- On each side wall of a spray table's well, a support carries the ends of four filters and three table ribs. The filters must seal against suction along it.
- Datum: x from the wall into the well, y back from the cabinet's front, z from the filters' underside.
- Filters: ends at x = 4, underside at z = 0, lower edges bevelled 3 mm. The four reach from y = 50 to 825. Their rim, 12 mm wide, must lie fully on the support.
- Ribs: 20 mm wide, ends at x = 3, underside at z = 0, at y = 238.5, 437.5 and 636.5. They are welded on.
- Rear neighbour: another filter support begins at y = 795 at the same level.
- Front neighbour and below: the suction box's flat lip carries the first filter up to y = 66, at z = 0. From there the box's floor falls toward the rear at 13 degrees.
- Load: 220 N from one rib end.
- Welded to the wall, then painted. 400 a year.

A stock angle of 25 × 25 × 3 mm does this with one saw cut at each end. A folded strip would cost a blank and a bend for the same shape.

The angle's upright leg points up against the wall. It fills the 3 mm behind the rib ends, so each rib can be welded to it as well as to the flat leg. It also keeps the filters' ends in place with 1 mm of play. The flat leg reaches 21 mm under the filters.

A rolled angle has a root radius of about 3.5 mm. The filters' bevels clear it, but a square rib end would stand on it and not sit down to z = 0. So the ribs' designer is asked to bevel each rib's lower end edge by 4 mm at 45 degrees, before welding.

Each bevelled rib end rests on 18 mm, from x = 7 to 25, so its load acts about 13 mm from the upright. Over the rib's own 20 mm width, 220 N gives 95 MPa, well below the 235 MPa yield of mild steel.

The length is 715 mm, from y = 80 to 795. At the rear it meets the next support. At the front it can't start sooner: only at y = 80 has the sloping floor dropped below the angle's underside.

The angle alone would leave nothing under the first filter's rim from y = 66 to 80, and a wedge up to 3.2 mm high would let unfiltered air past. So this wedge is filled with seam sealer, flush with z = 0 and from the wall to x = 25, before painting.

CAD program (build123d, mm):

```python
"""Table ledge. Drawn with its length along x, y into the well and z up; the origin is the brief's x = 0, y = 437.5, z = -3."""

from build123d import *

LEDGE_ANGLE = 25
ANGLE_T = 3
ANGLE_R = 3.5  # root of the rolled angle; the ribs' ends must be bevelled to clear it
LEDGE_L = 715  # seam sealer fills the 14 mm between its front end and the suction box's lip
SIDE = Plane.YZ  # y and z, offset to the right


def about(size, middle=0):
    return (middle - size / 2, middle + size / 2)


def prism(sketch, span, plane=Plane.XY, mode=Mode.ADD):
    extrude(plane.offset(min(span)) * sketch, amount=abs(span[1] - span[0]), dir=plane.z_dir, mode=mode)


def outline(points, radius=0):
    with BuildSketch() as sketch:
        Polygon(*points, align=None)
        if radius:
            fillet(sketch.vertices(), radius)
    return sketch.sketch


def angle_bar(leg, wall, length):
    """A stock angle along x, its heel on the axis and its legs toward +y and +z."""
    prism(outline([(0, 0), (leg, 0), (leg, wall), (wall, wall), (wall, leg), (0, leg)]), about(length), SIDE)


with BuildPart() as ledge:
    angle_bar(LEDGE_ANGLE, ANGLE_T, LEDGE_L)
    fillet(ledge.edges().filter_by(Axis.X).group_by(Axis.Y)[1].sort_by(Axis.Z)[0], ANGLE_R)

result = ledge.part
```
